A carriage plate, 228 mm wide, runs on two horizontal rails, with a ball screw midway between them. The ball nut is too thick to fit behind the plate if the plate sits directly on the guide blocks. Design the piece that goes between the plate and the two lower blocks.

Datum: the blocks' mounting face, midway between the two blocks.
- Each block is 60 mm high, with its centre 57 mm to the left or right. It has four M8 threads on a 40 mm square.
- The screw's axis lies 12 mm behind the mounting face; the nut reaches 34 mm forward from its axis.
- The plate's screws pass through your part into the blocks.
- The two upper blocks have a spacer of their own, which takes its thickness from yours.

A welding force of 4 kN, 180 mm ahead of the rails, pulls the two lower blocks forward with 2.6 kN together and shears them with 2 kN. The carriage is stopped hard from 300 mm/s, so spare the mass. One per machine, twelve a year.

The nut stands 34 - 12 = 22 mm in front of the blocks' face, so the plate must be at least that far out. A thickness of 25 mm leaves the nut 3 mm of air.

One bar across both blocks keeps them in one plane and is easier to place than two loose pieces. It is 228 mm long, like the plate, and 60 mm high, like the blocks. A stock bar's own faces can be some tenths of a millimetre out in thickness and twist, which would make the guides bind. So it is sawn from 60 x 30 mm bar, and both large faces are milled to 25 mm, flat and parallel within 0.03 mm. The upper blocks' spacer is milled along with it, so that the two are equally thick. The holes are then drilled in a jig.

Eight 9 mm holes, at 37 and 77 mm either side of the middle and 20 mm up and down, let the M8 screws through. Each screw takes 2.6/8 = 0.33 kN of pull, far less than its preload, and the clamped faces carry the shear by friction. Aluminium 6061-T6 stands this easily and weighs about a third of steel.

The part in CadQuery (millimetres):

```python
"""Block spacer. The plate bears on y = 0; the blocks' mounting face, the brief's datum, is at y = 25."""

import cadquery as cq


def both(half, middle=0):
    return middle - half, middle + half


CLEAR = {3: 3.4, 4: 4.5, 5: 5.5, 6: 6.6, 8: 9, 10: 11, 16: 17.5}
GUIDE = {30: (28, 26, 20.5, 45, 6, 60, 98, 70, 40, 10), 35: (34, 29, 25, 55, 7.5, 70, 112, 80, 50, 12)}
CARRIAGE_X = -178
CARRIAGE_W = 228
SPACER_T = 25
X_BLOCK_X = both(57, CARRIAGE_X)
BLOCK_HOLES = [(u, v) for u in both(20) for v in both(20)]


def make_block_spacer():
    return (
        cq.Workplane("XZ")
        .rect(CARRIAGE_W, GUIDE[30][5])
        .extrude(-SPACER_T)
        .faces("<Y")
        .workplane(origin=(0, 0, 0))
        .pushPoints([(x - CARRIAGE_X + u, v) for x in X_BLOCK_X for u, v in BLOCK_HOLES])
        .hole(CLEAR[8])
    )


result = make_block_spacer()
```
